This is the right-hand wall of a low towing vehicle, 1,400 mm long. It ties the cross walls and floors together and carries about half of 130 kg. Lengths y run from the bumper cover's front face, heights z from the floor; 200 a year.

- Bumper cover: 3 thick, top at z 92, back to y 69.
- Control panel and hood: rise at 10° from y 70, z 187, then at 45° to y 352, z 280. Their ends need covering.
- Hood and deck: rest at z 277 from y 362 back, with M4 screws 16 inside the outer face at y 378, 475, 505, 797, 1088 and 1380.
- Caster: pivot at y 110, 46 inside the outer face; wheel 75 × 26, trail 25, swings all round.
- Drive unit: swings 9 beyond the outer face between y 555 and 695, up to z 89.
- Hand access: brake lever at y 542, z 106; bolts at y 686 and 730, z 26.
- Battery door: 371 × 202, centred at y 1045, z 142, in a bay 374 wide.
- Charge socket: 22 mm, y 812, z 83.
- Isolator: 9 mm spindle at y 826, z 220, midway between two M4 screws 36 apart along y.
- Tail wall: 6 thick, closes the rear end from z 105 up.
- Ground clearance: 25.

One wall has to be beam, door frame and cover support, so I cut it from a single 4 mm S235 sheet by laser and fold it once. The fold is a 26 mm ledge at z 277. It stiffens the top edge, carries the covers and has six tapped M4 holes. A 4 mm relief at y 358 lets the ledge end there, and the flat sheet runs on forward as a cheek beside the control panel.

The caster's wheel swings out past the wall, so the lower edge rises to z 74 there. The arch rises to 135 and is 325 long at the bottom, which clears the drive unit's swing and opens the brake lever and the bolts to a hand. Its upper corners have a 15 mm radius.

The door opening is 374 × 205, a gap of 1.5 all round. It leaves a 14.5 mm sill below, which the bay's floor must back up. The isolator's screws are countersunk from outside.

The model, in CadQuery:

```python
"""Right side."""

import cadquery as cq

CLEAR = {3: 3.4, 4: 4.5, 5: 5.5, 6: 6.6, 8: 9.0}
SINK = 2.24  # head of ISO 10642 over its thread
SKIN = 3
WALL = 4
LENGTH, HALF, DECK_Z, SILL_Z = 1400, 180, 280, 25
LEDGE_Z, LEDGE_W, LEDGE_Y, LEDGE_X = DECK_Z - SKIN, 26, 362, 164
LIP_Z = 92
FASCIA_Y = 70
BROW_Y = 352
CHEEK = [(FASCIA_Y, 189), (318, 250), (BROW_Y - 3, LEDGE_Z)]
CASTER_CUT = [(37, SILL_Z), (66, 74), (138, 74), (195, SILL_Z)]
ARCH = [(455, SILL_Z), (537, 135), (692, 135), (780, SILL_Z)]
CUT_BLEND, CHEEK_BLEND = 15, 6
TAIL_CUT = [(1270, SILL_Z), (LENGTH, 105)]
HOOD_SCREWS = [(x, y) for x in (-LEDGE_X, LEDGE_X) for y in (378, 475)]
DECK_SCREWS = [(x, y) for x in (-LEDGE_X, LEDGE_X) for y in (505, 797, 1088, 1380)]
BAY_Y, BAY_W = 1045, 374
PANEL_HOLE = 22.3
ISOLATOR_AT, ISOLATOR_HOLES, CHARGE_AT = (826, 220), 36, (812, 83)
DOOR_Z, DOOR_H, DOOR_GAP = 41, 202, 1.5


def blend(plate, corners, radius):
    """Round the corners of a plate's outline, given as (y, z)."""
    return (
        plate.edges("|X")
        .filter(lambda e: any(abs(e.Center().y - y) < 0.1 and abs(e.Center().z - z) < 0.1 for y, z in corners))
        .fillet(radius)
    )


def side_plate():
    """A side, with its outer face on x = 0 and its ledge toward +x."""
    bend_z, relief = LEDGE_Z - 2 * WALL, LEDGE_Y - WALL
    outline = [
        (SKIN, SILL_Z), *CASTER_CUT, *ARCH, *TAIL_CUT,
        (LENGTH, bend_z), (LEDGE_Y, bend_z), (LEDGE_Y, bend_z - WALL), (relief, bend_z - WALL), (relief, LEDGE_Z),
        *CHEEK[::-1], (FASCIA_Y, LIP_Z - SKIN), (2 * SKIN, LIP_Z - SKIN), (SKIN, LIP_Z - 2 * SKIN),
    ]
    plate = cq.Workplane("YZ").polyline(outline).close().extrude(WALL)
    plate = blend(plate, [*CASTER_CUT[1:3], *ARCH[1:3], CHEEK[1]], CUT_BLEND)
    plate = blend(plate, CHEEK[:1], CHEEK_BLEND)

    ledge = (
        cq.Workplane("XZ", origin=(0, LEDGE_Y, 0))
        .moveTo(LEDGE_W, LEDGE_Z)
        .lineTo(2 * WALL, LEDGE_Z)
        .tangentArcPoint((0, bend_z), relative=False)
        .lineTo(0, bend_z - WALL)
        .lineTo(WALL, bend_z - WALL)
        .lineTo(WALL, bend_z)
        .tangentArcPoint((2 * WALL, LEDGE_Z - WALL), relative=False)
        .lineTo(LEDGE_W, LEDGE_Z - WALL)
        .close()
        .extrude(-(LENGTH - LEDGE_Y))
    )
    screws = (
        cq.Workplane("XY", origin=(0, 0, LEDGE_Z))
        .pushPoints([(x + HALF, y) for x, y in HOOD_SCREWS + DECK_SCREWS if x < 0])
        .circle(4 / 2)
        .extrude(-WALL)
    )
    return plate.union(ledge).cut(screws)


ISOLATOR_SCREWS = [(s * ISOLATOR_HOLES / 2, 0) for s in (-1, 1)]

door = (
    cq.Workplane("YZ", origin=(0, BAY_Y, DOOR_Z + DOOR_H / 2))
    .rect(BAY_W, DOOR_H + 2 * DOOR_GAP)
    .extrude(WALL)
    .edges("|X")
    .fillet(2)
)
charge = cq.Workplane("YZ").moveTo(*CHARGE_AT).circle(PANEL_HOLE / 2).extrude(WALL)
isolator = cq.Workplane("YZ").moveTo(*ISOLATOR_AT).circle(6).extrude(WALL)
outside = cq.Workplane(cq.Plane(origin=(0, *ISOLATOR_AT), xDir=(0, 1, 0), normal=(-1, 0, 0)))

result = (
    side_plate()
    .cut(door)
    .cut(charge)
    .cut(isolator)
    .copyWorkplane(outside)
    .pushPoints(ISOLATOR_SCREWS)
    .cskHole(CLEAR[4], SINK * 4, 90)
)
```
